In the robot's wrist two toothed belts run side by side, and one pulley has to stand further out on its shaft than the other. Your part holds it there. The shaft is 17 mm in diameter. On one side is a ball bearing whose inner ring measures 21.2 mm outside; the bearing's seal and outer ring must not be touched. On the other side, 15.5 mm away, is the pulley's hub, 21 mm across. An M4 screw in the shaft's end clamps pulley, your part and inner ring together with about 4 kN. All three turn together at up to 4,000 rpm in a dry room. Yearly need: 800.

This is a plain ring, 15.5 mm long to set the belt's lane. Its outside is 21 mm, the same as the pulley's hub and just under the bearing's 21.2 mm inner ring, so it presses on that ring alone. The bore is 17.2 mm, which slips over the shaft and stays close enough to centred for its speed.

The 0.5 mm chamfers outside leave a face from 17.2 to 20 mm, or 82 mm². Under 4 kN that is 49 MPa, easy for free-cutting steel. I choose 11SMnPb30 because the part is only turned and parted off from bar, and its two faces can be cut square to the bore. Blackening is enough in a dry room.

The part in build123d (millimetres):

```python
"""Spacer, drawn in its place along the shaft: the bearing's end is at z = 68, the pulley's at z = 83.5."""

import math
from collections import namedtuple
from build123d import *

LEAD_IN = 0.5
THREAD_PITCH = {3: 0.5, 4: 0.7, 5: 0.8, 6: 1, 8: 1.25, 10: 1.5, 12: 1.75, 16: 2, 20: 2.5}
CARTRIDGE_END = 68
PULLEY_LENGTH = 14.5
OUTER_BELT = CARTRIDGE_END + PULLEY_LENGTH + 1
X, Y, Z = Vector(1, 0, 0), Vector(0, 1, 0), Vector(0, 0, 1)


def polar(r, angle, x=0, y=0):
    return x + r * math.cos(math.radians(angle)), y + r * math.sin(math.radians(angle))


def at(x, y, z, normal, along=None):
    """A plane; its own x is X, or Y if it faces along X."""
    return Plane((x, y, z), along or (Y if abs(normal.X) > 0.9 else X), normal)


def across(x, normal=X):
    return at(x, 0, 0, normal)


def corners(*points):
    """The circles at a polygon's corners (x, y, radius); a hollow corner gets a negative radius."""
    circles = []
    for before, (x, y, *r), after in zip(points[-1:] + points, points, points[1:] + points):
        a, b = (Vector(p[0] - x, p[1] - y).normalized() for p in (before, after))
        turn = b.cross(a).Z
        centre = Vector(x, y) + (a + b) * (r[0] / abs(turn) if r else 0)
        circles.append((centre.X, centre.Y, math.copysign(r[0], turn) if r else 0))
    return circles


def tangents(circles):
    """The straight stretches of a string laid anticlockwise round circles (x, y, radius)."""
    lines = []
    for (x0, y0, r0), (x1, y1, r1) in zip(circles, circles[1:] + circles):
        angle = math.degrees(math.atan2(y1 - y0, x1 - x0) - math.acos((r0 - r1) / math.hypot(x1 - x0, y1 - y0)))
        lines.append((polar(r0, angle, x0, y0), polar(r1, angle, x1, y1)))
    return lines


def outline(circles):
    """The face inside that string."""
    if len(circles) == 1:
        return Face(Wire.make_circle(circles[0][2], Plane(circles[0][:2])))
    lines, edges = tangents(circles), []
    for (a, b), (c, _) in zip(lines, lines[1:] + lines):
        edges.append(Edge.make_line(a, b))
        if math.dist(b, c) > 1e-6:
            edges.append(Edge.make_tangent_arc(b, Vector(b) - Vector(a), c))
    return Face(Wire(edges))


def prism(plane, circles, height):
    return Solid.extrude(plane * outline(circles), plane.z_dir * height)


def spun(plane, *points, chamfered=False):
    """A profile of (radius, height, corner radius) revolved about the plane's normal."""
    if chamfered:
        points = dict.fromkeys((round(r, 6), round(z, 6)) for line in tangents(corners(*points)) for r, z in line)
    return plane * Solid.revolve(Plane.XZ * outline(corners(*points)), 360, Axis.Z)


def ring(bore, d, z0, z1, plane=Plane.XY):
    return spun(plane, (bore / 2, z0), (d / 2, z0), (d / 2, z1), (bore / 2, z1))


def stepped(start, *steps, hole=False, edge=LEAD_IN):
    """The (radius, z) line of a shaft or bore from steps (diameter, z at its end), with its standing edges chamfered."""
    line, way = [], -1 if hole else 1
    for k, (d, end) in enumerate(steps):
        first, last = (min(edge, max(0, way * (d - steps[n][0]) / 4)) if 0 <= n < len(steps) else edge for n in (k - 1, k + 1))
        line += [(d / 2 - way * first, start), (d / 2, start + first), (d / 2, end - last), (d / 2 - way * last, end)]
        start = end
    return list(dict.fromkeys(line))


Turned = namedtuple("Turned", "outside inside", defaults=[()])


def half_section(shape):
    inside = shape.inside or [(0, shape.outside[0][1]), (0, shape.outside[-1][1])]
    return Plane.XZ * outline(corners(*shape.outside, *inside[::-1]))


def pitch_of(cut):
    return cut.fine or THREAD_PITCH[cut.size]


def cutter(cut):
    kind, _, size, depth, *_ = cut
    if kind == "face":
        return prism(Plane.XY, size if isinstance(size, list) else [(0, 0, size / 2)], depth)
    if kind == "pocket":
        return prism(Plane.XY, size, -depth)
    if kind in ("groove", "recess"):
        return ring(*size, -depth, 0)
    if kind == "notch":
        ends = [spun(at(x, 0, 0, Z), (0, -depth), (depth, 0), (0, 0)) for x in (-size / 2, size / 2)]
        return prism(across(-size / 2), corners((0, -depth), (depth, 0), (-depth, 0)), size).fuse(*ends)
    r = size / 2
    if kind == "bore":
        return spun(Plane.XY, (0, -depth), (r, -depth), (r, -LEAD_IN), (r + LEAD_IN, 0), (0, 0))
    if kind == "tap":
        core, floor = r - pitch_of(cut) / 2, -depth - 2.5 * pitch_of(cut)
        return spun(Plane.XY, (0, floor), (core, floor), (core, -depth), (r, -depth), (r, 0), (0, 0))
    return ring(0, size, -depth, 0)


def machine(cuts):
    """Takes the machined features out of the part being built."""
    for cut in cuts:
        tool = cutter(cut)
        add([cut.plane * Pos(*spot) * tool for spot in cut.spots], mode=Mode.SUBTRACT)


def tube(bore, start, *steps):
    return Turned(stepped(start, *steps), [(bore / 2, start), (bore / 2, steps[-1][1])] if bore else ())


SPACER = tube(17.2, CARTRIDGE_END, (21, OUTER_BELT))
shape = SPACER
cuts = ()
tooth_gaps = None

with BuildPart() as piece:
    revolve(half_section(shape), Axis.Z)
    machine(cuts)
    if tooth_gaps:
        add(tooth_gaps, mode=Mode.SUBTRACT)

result = piece.part
```
